A greeting robot for museums needs a left hand. It waves, points and gets touched by children. It has no moving fingers.

- Mounting: a metal peg points down from the wrist. It starts 50 mm below the wrist's axis, is 16 mm thick there, tapers by 1° a side and is 48 mm long. The hand stays on it for good.
- Load: 3 kg, strapped on, with its middle 95 mm below the wrist's axis.
- It must read as a human hand from a few metres, with four fingers and a thumb, and give way when it hits someone.
- Indoor use, -10 to 40 °C.
- 900 a year.

Softness and a fixed shape allow one solid piece of moulded foam, without a skeleton in the fingers. The peg does the carrying. Its socket is 48.5 mm deep, follows the same 1° taper and is 0.2 mm wider than the peg, which leaves 0.1 mm a side for glue. With the arm hanging, a 3 kg load pulls 29 N on some 2,300 mm² of glue, or 0.013 MPa. With the hand level, it presses the foam beside the peg with about 0.15 MPa. Cushion foam gives 40 % under some 0.005 MPa and would let the load sag. The hand needs a dense but flexible, self-skinning polyurethane foam that gives 5 to 10 % under 0.15 MPa, which is at most about 1 mm beside the peg. A rigid grade would carry the load too, but would not give way when the hand hits someone. In the flexible one, 1 N at a fingertip still bends the finger by some 6 to 12 mm. Its grade is still to be chosen.

The palm is 34 to 36 mm thick over the upper part of the socket, so more than 8 mm of foam covers the peg there and at its tip. Below 80 mm from the wrist's axis the hand curls toward the palm, as a relaxed hand does: on a 170 mm radius at first, which opens to about 270 mm at the longest fingertip. The longest finger ends 183 mm below the axis. Shallow waists in each finger mark the joints, and a raised plate on the back ends in a step over the knuckles. They are there for the look, though the plate also thickens the foam over the peg's tip.

The part in FreeCAD (millimetres):

```python
"""Hand left."""

import math

import FreeCAD as App
import Part
from FreeCAD import Vector

HAND_ROOT = -50
PALM_ROWS = [(-128, -30, 35, 9), (-120, -34, 37, 12), (-100, -35, 38, 15), (-75, -33, 35, 18), (-60, -29, 30, 18), (HAND_ROOT, -27, 27, 17)]
HAND_PLATE_ROWS = [(-130, -34, 38, 12.5), (-100, -36, 39, 17), (-75, -34, 36, 19.5), (-60, -30, 31, 19.5)]
HAND_PLATE = [(-27, -123, 3), (3, -127, 60), (31, -123, 3), (25, -65, 12), (-22, -65, 12)]  # the raised back of the hand, which ends in a step over the knuckles: x, z
FINGERS = [(-25, -26, -167), (-8, -8.5, -178), (9, 9, -183), (26, 27, -177)]  # x at the root, x and z at the tip
KNUCKLES = [(0, 3), (0.05, 6.6), (0.15, 7.6), (0.24, 7.6), (0.28, 6.6), (0.32, 7.8), (0.49, 8), (0.53, 6.9), (0.57, 8), (0.72, 8), (1, 7.4)]  # share of a finger's length, radius
THUMB_ROWS = [(-127, 55, 61, 3), (-123, 50, 65, 7), (-112, 46, 64, 8.5), (-106, 43.5, 62, 8.5), (-103.5, 43.5, 60, 7.5), (-101, 41, 60, 9), (-88, 28, 54, 11.5), (-72, 16, 43, 12), (-61, 12, 25, 6)]
HAND_CURL, HAND_CURL_FROM = 170, -80  # radius at the start of the curl, which opens toward the fingertips, and the height of that start


def outline(corners, grow=0.0):
    """A polygon through corners (u, v, fillet radius), grown outward by grow."""
    points, edges, ends = [Vector(c[0], c[1], 0) for c in corners], [], []
    hand = math.copysign(1, sum(a.cross(b).z for a, b in zip(points, points[1:] + points[:1])))
    for k, corner in enumerate(corners):
        into = (points[k] - points[k - 1]).normalize()
        out = (points[(k + 1) % len(points)] - points[k]).normalize()
        turn = math.atan2(into.cross(out).z, into.dot(out))
        p = points[k] + Vector(into.y + out.y, -into.x - out.x, 0) * (hand * grow / (1 + into.dot(out)))
        r = corner[2] + grow * math.copysign(1, turn * hand)
        reach = r * math.tan(abs(turn) / 2)
        ends.append((p - into * reach, p + (out - into).normalize() * (r / math.cos(turn / 2) - r), p + out * reach))
    for k, (start, middle, end) in enumerate(ends):
        if (start - ends[k - 1][2]).Length > 1e-6:
            edges.append(Part.LineSegment(ends[k - 1][2], start).toShape())
        edges.append(Part.Arc(start, middle, end).toShape())
    return Part.Wire(edges)


def drafted(corners, start, end, angle):
    """A prism along +Y whose outline grows with the angle."""
    grow = (end - start) * math.tan(math.radians(angle))
    wires = []
    for y, g in ((start, 0), (end, grow)):
        wire = outline(corners, g)
        wire.Placement = App.Placement(Vector(0, y, 0), App.Rotation(Vector(1, 0, 0), 90))
        wires.append(wire)
    return Part.makeLoft(wires, True, True)


def arch(a0, a1, high, n, lean):
    """Points (across, height) at even steps on half a superellipse whose sides lean in, and the tangents at its ends."""
    middle, half = (a0 + a1) / 2, (a1 - a0) / 2
    lean = min(lean * high, 0.3 * half)
    fine = []
    for k in range(401):
        t = k * math.pi / 400
        rise = math.sin(t) ** (2 / n) if 0 < k < 400 else 0
        across = math.copysign(abs(math.cos(t)) ** (2 / n), math.cos(t))
        fine.append(Vector(middle + (half - lean * rise) * across, high * rise, 0))
    run = [0.0]
    for a, b in zip(fine, fine[1:]):
        run.append(run[-1] + (b - a).Length)
    points = [fine[0]]
    for k in range(1, 6):
        s = run[-1] * k / 6
        i = max(j for j, length in enumerate(run) if length <= s)
        points.append(fine[i] + (fine[i + 1] - fine[i]) * ((s - run[i]) / (run[i + 1] - run[i])))
    points.append(fine[-1])
    return points, [Vector(-lean, up * high, 0).normalize() * (run[-1] / 6) for up in (1, -1)]


def spline(points, first, last):
    """A cubic spline through points at parameters 0, 1, 2 and so on, with the given derivatives at its ends."""
    n = len(points) - 1
    sums = [p * 6 for p in points]
    sums[0] = sums[0] + first * 2
    sums[n] = sums[n] - last * 2
    ratios, values = [0.5], [sums[0] * 0.25]
    for k in range(1, n + 1):
        low = 2 if k == n else 1
        pivot = 4 - low * ratios[-1]
        values.append((sums[k] - values[-1] * low) * (1 / pivot))
        ratios.append(1 / pivot)
    inner = [values[n]]  # from the last point back to the first
    for k in range(n - 1, -1, -1):
        inner.append(values[k] - inner[-1] * ratios[k])
    poles = [points[0], points[0] + first * (1 / 3), *inner[-2:0:-1], points[n] - last * (1 / 3), points[n]]
    curve = Part.BSplineCurve()
    curve.buildFromPolesMultsKnots(poles, [4] + [1] * (n - 1) + [4], [float(k) for k in range(n + 1)], False, 3)
    return curve.toShape()


def even(rows, count):
    """Rows at even steps, on curves that pass through the given ones and never overshoot them."""
    steps = [math.hypot(b[0] - a[0], max(abs(v - u) for u, v in zip(a[1:4], b[1:4]))) for a, b in zip(rows, rows[1:])]
    rates = [[(v - u) / h for u, v in zip(a, b)] for a, b, h in zip(rows, rows[1:], steps)]
    slopes = [rates[0], *([2 * p * q / (p + q) if p * q > 0 else 0 for p, q in zip(a, b)] for a, b in zip(rates, rates[1:])), rates[-1]]
    out = []
    for i in range(count):
        s, k = i * sum(steps) / (count - 1), 0
        while k < len(steps) - 1 and s > steps[k]:
            s, k = s - steps[k], k + 1
        t, h = s / steps[k], steps[k]
        out.append([(1 + 2 * t) * (1 - t) ** 2 * a + t * (1 - t) ** 2 * h * p + t * t * (3 - 2 * t) * b + t * t * (t - 1) * h * q
                    for a, b, p, q in zip(rows[k], rows[k + 1], slopes[k], slopes[k + 1])])
    return out


def curl(z):
    """Where the middle of the hand lies, across, at a height."""
    return -min(z - HAND_CURL_FROM, 0) ** 2 / (2 * HAND_CURL)


def digit(rows, n=2.3, count=12):
    """A palm, finger or thumb, lofted along the curl of the hand."""
    sections = []
    for z, back, front, half in even(rows, count):
        points, ends = arch(back, front, half, n, 0.06)
        sections.append(Part.Wire([spline([Vector(p.x, curl(z) + s * p.y, z) for p in points], *[Vector(t.x, s * t.y, 0) for t in ends])
                                   for s in (1, -1)]))
    return Part.makeLoft(sections, True, False, False, 8)


HAND_PEG = (16, 48)


def hand_socket():
    radius, depth = (HAND_PEG[0] + 0.2) / 2, HAND_PEG[1] + 0.5
    return Part.makeCone(radius, radius - depth * math.tan(math.radians(1)), depth, Vector(0, 0, HAND_ROOT), Vector(0, 0, -1))


def make_hand_left():
    hand = digit(PALM_ROWS, 2.8)
    hand = hand.fuse(digit(HAND_PLATE_ROWS, 2.8).common(drafted(HAND_PLATE, -4, 22, -3)))
    for root, tip, end in FINGERS:
        hand = hand.fuse(digit([(end + t * (-112 - end), tip + t * (root - tip) - r, tip + t * (root - tip) + r, r * 1.08) for t, r in KNUCKLES], count=44))
    hand = hand.fuse(digit(THUMB_ROWS, count=30))
    return hand.cut(hand_socket())


result = make_hand_left()
Part.show(result)
```
